A survey drone stands on two skids of 12 mm carbon tube, and each of the four tube ends needs a foot; make that 800 a year. The feet alone should touch the ground.

The tube is horizontal, with an open, sawn end. Its wall is 1 mm. Further along it, 141 mm from the end, sits a clamp of 8 mm radius, which must stay off the ground in a hard landing; the tube's two clamps are 262 mm apart. The aircraft weighs 9.2 kg, and a landing at three times that puts 68 N on each foot. The foot should also shield the sharp tube end when the aircraft is slid into a van, and must stay on without glue or screws. It lives outdoors, in sun, on concrete and grit.

A push-on rubber ball can answer all of this in one piece. EPDM stands sun and weather, and pressing it in a simple two-part mould suits 800 a year.

The ball is 38 mm across, so the tube's axis stands 19 mm up. That leaves 11 mm under the 8 mm clamp, and a hard landing can use most of it. At 68 N, rubber of 60 Shore A squashes about 2 mm, and the tube bends as well. The ball's centre is 137 mm from the clamp; with 60 GPa for woven carbon, a section of 527 mm⁴ and no help from the legs, the clamp sinks by 68 × 137² × (137/3 + 262/2) / (60,000 × 527) = 7.1 mm. The legs take up part of that, but how much depends on the clamps' grip, so the ball allows for all of it: 9.1 mm with the squash, which leaves 1.9 mm. Between the clamps the tube bows down by up to 68 × 137 × 262² / (8 × 60,000 × 527) = 2.5 mm more; with its radius of 6 mm it has 13 mm of room there, and needs 11.6 mm. A 26 mm ball would stand the aircraft 6 mm lower, but leave the clamp short of room by up to 4 mm; on a 35 mm ball the middle of the tube could still touch the ground. Being round, the foot sits the same however it is turned on the tube.

The bore is 11.7 mm, 0.3 mm under the tube, and 13 mm deep, so the rubber's own grip holds it. A cone at the mouth starts the tube without cutting the edge.

The ball is cut flat 9 mm behind its centre, where a lip of about 10 mm is left round the cone, and 12 mm in front. That leaves 8 mm of solid rubber before the sawn end, to take knocks.

CAD program (OpenSCAD, mm):

```openscad
// Foot. The tube's axis, level in use, is z here; the origin is the ball's centre, and the tube enters from below.

$fn = 96;

SKID_L = 544;
// the ball keeps clamps and tube off the ground when the tube bends
FOOT_D = 38;
FOOT_Y = 268;
FOOT_MOUTH = 9;
FOOT_NOSE = 12;
FOOT_BORE = 11.7;
BORE_CHAMFER = 0.8;
BORE_DEPTH = FOOT_MOUTH + SKID_L / 2 - FOOT_Y;
eps = 0.01;

module ball_profile() {
    intersection() {
        circle(d = FOOT_D);
        translate([0, -FOOT_MOUTH])
            square([FOOT_D, FOOT_MOUTH + FOOT_NOSE]);
    }
}

module bore_profile() {
    r = FOOT_BORE / 2;
    translate([0, -FOOT_MOUTH])
        polygon([
            [-eps, -eps],
            [r + BORE_CHAMFER + eps, -eps],
            [r, BORE_CHAMFER],
            [r, BORE_DEPTH],
            [-eps, BORE_DEPTH]
        ]);
}

module foot() {
    rotate_extrude()
        difference() {
            ball_profile();
            bore_profile();
        }
}

foot();
```
